The robot's right side is a plain white panel, 270 × 89 mm. Please design a dark decoration for it that suggests clockwork, as one piece that a person can place by hand. It does no work and carries no load.

The panel is flat. Measured from its rear and bottom edges, it has screw heads of 5.5 mm diameter 7 mm in, at heights of 10 and 66 mm, and others 17 mm from its front edge, at 14 and 68 mm. They must stay reachable. A rubber track moves past 3 mm outside the panel, over its lowest 23 mm, so nothing may stand out that far. The robot is used indoors, and one is built a year.

Clockwork suggests gear wheels, so I draw three, with outside radii of 31, 26 and 23 mm and 16, 14 and 12 teeth. The smallest overlaps both others, which makes the set one piece and fixes their spacing when it is stuck on.

The piece is 1.2 mm thick. Even beside the track, 1.8 mm of air would remain. Rims are 5 mm wide and spokes 4 mm, enough for a thin part to be handled before it is glued to the panel. The teeth are plain trapezoids, as they never mesh.

The middle-sized wheel comes close to the upper screw, but its nearest tooth ends 4.1 mm from the screw's axis, 1.3 mm clear of the 5.5 mm head. The 8 mm round cut-out in the program reaches only 4 mm from that axis, so it removes nothing as drawn; it would matter only if the wheel were moved or enlarged. The outline is flat with many openings, which suits printing in dark PETG, lying down and solid. The colour is in the plastic, so no paint is needed.

The part in CadQuery (millimetres):

```python
"""Gear ornament, lying with its back on z = 0.

x runs toward the robot's rear and y upward (the robot's y and z): the panel's rear edge is at x = 230, its bottom edge at y = 70.
"""

import math

import cadquery as cq

TAIL_SCREWS = [(223, 136), (223, 80)]
ORNAMENT = [(131, 123, 31, 16, 6), (196, 129, 26, 14, 5), (176, 99, 23, 12, 5)]  # y, z, radius, teeth, spokes
THICKNESS = 1.2


def gear(y, z, radius, teeth, spokes):
    """A spoked gear with its axis at (y, z)."""
    tip = 3 - 4 / math.tan(math.radians(70))  # half the width of a tooth's tip
    tooth = (
        cq.Workplane("XY")
        .polyline([(-2, -3), (2, -tip), (2, tip), (-2, 3)])
        .close()
        .extrude(THICKNESS)
        .val()
    )
    rim = cq.Workplane("XY").circle(radius - 3).circle(radius - 8).extrude(THICKNESS)
    hub = cq.Workplane("XY").circle(6.5).circle(2).extrude(THICKNESS)
    # the spokes run from inside the hub to inside the rim
    arms = (
        cq.Workplane("XY")
        .polarArray((radius - 1) / 2, 0, 360, spokes)
        .rect(radius - 11, 4)
        .extrude(THICKNESS)
    )
    crown = (
        cq.Workplane("XY")
        .polarArray(radius - 2, 0, 360, teeth)
        .eachpoint(lambda loc: tooth.moved(loc), useLocalCoordinates=True)
    )
    return rim.union(crown).union(arms).union(hub).translate((y, z, 0))


part = gear(*ORNAMENT[0])
for wheel in ORNAMENT[1:]:
    part = part.union(gear(*wheel))

# clearance for the tail screw's head
result = part.cut(cq.Workplane("XY").pushPoints(TAIL_SCREWS[:1]).circle(8 / 2).extrude(THICKNESS))
```
